Fitters need a pin that locks two hinged links while the load they carry is off its rope. It goes in and out by hand, and must not work loose.

Measure from the rear face of the steel block that holds the links. The block's rear cheek is 8.9 mm thick and tapped M8 right through. The links' pivot pin comes out of the same face 13.5 mm above this hole, centre to centre; it has a 16 mm clip and stands 3.3 mm proud. In line behind the M8 hole lie three link walls with 6.2 mm holes: 10 to 17 mm, 18.1 to 33.9 mm, and 35 to 42 mm deep. The middle wall belongs to one link, the outer two to the other. The links push in opposite directions with 2.0 kN.

When not in use, the pin is kept in a second M8 hole in the same face, threaded 11 mm deep and then 6.8 mm wide down to 44 mm. It stays outdoors all its life. We need 100 a year.

The 6.2 mm holes leave room for a 5.96 mm nose, and it must reach 42 mm to fill the last wall. The load then decides the material. Each outer wall takes 1.0 kN at 12.5 mm from the middle, and the middle wall's push is spread over 15.8 mm. The bending moment is 1,000 × (12.5 − 3.95) = 8.6 N·m, which gives about 410 MPa in the nose. Mild steel would bend. Quenched and tempered 42CrMo4, with a yield near 750 MPa, holds.

It is turned in one piece from bar and coated with zinc flake. An M8 thread from 2 to 9 mm engages the block's cheek, and a relief behind it lets the 10 mm neck seat flat on the face. The neck stands the 18 mm head 5 mm clear, so fingers get round it and it passes over the pivot pin's end. The neck itself misses the clip by 0.5 mm, so it can't be thicker. Chamfers on nose and thread help it find the holes.

Fingers would slip on a smooth head before the pin is tight, so the head's rim has a straight 1 mm knurl, chamfered at both ends to spare the fingers. A thread without a lock could still work loose, so this one gets a nylon patch, put on after the coating and light enough to turn by hand (0.3 to 0.5 N·m). At the 18 mm rim that takes at most 28 N each from thumb and finger. The patch wears each time the pin is moved, and must be renewed once the thread runs freely.

The model, in CadQuery:

```python
"""Service pin.  Screwed into the block's rear cheek, it locks the two links.  z = 0 is the block's rear face, and +z runs into the block."""

import cadquery as cq

lead_in = 0.5
pin_play = 0.04
service_d, service_hole, service_l, service_thread, service_relief = 6, 6.2, 42, 9, 2
service_neck_d = 10
service_neck = 5
service_head_d = 18
service_head_t = 8
knurl_grooves, knurl_depth = 56, 0.4  # straight, 1 mm apart round the head

head, nose = -service_neck - service_head_t, service_d - pin_play
# The M8 thread gets a light nylon patch after the coating.
pin = (
    cq.Workplane("XY", origin=(0, 0, head))
    .circle(service_head_d / 2)
    .extrude(service_head_t)
    .edges("%CIRCLE")
    .chamfer(lead_in)
    .faces(">Z")
    .workplane()
    .circle(service_neck_d / 2)
    .extrude(service_neck)
    .faces(">Z")
    .workplane()
    .circle(service_hole / 2)
    .extrude(service_relief)
    .faces(">Z")
    .workplane()
    .circle(8 / 2)
    .extrude(service_thread - service_relief)
    .faces(">Z")
    .edges()
    .chamfer(lead_in)
    .faces(">Z")
    .workplane()
    .circle(nose / 2)
    .extrude(service_l - service_thread)
    .faces(">Z")
    .edges()
    .chamfer(lead_in)
)
knurl = (
    cq.Workplane("XY", origin=(0, 0, head))
    .polarArray(service_head_d / 2, 0, 360, knurl_grooves)
    .polygon(4, 2 * knurl_depth)
    .extrude(service_head_t)
)

result = pin.cut(knurl)
```
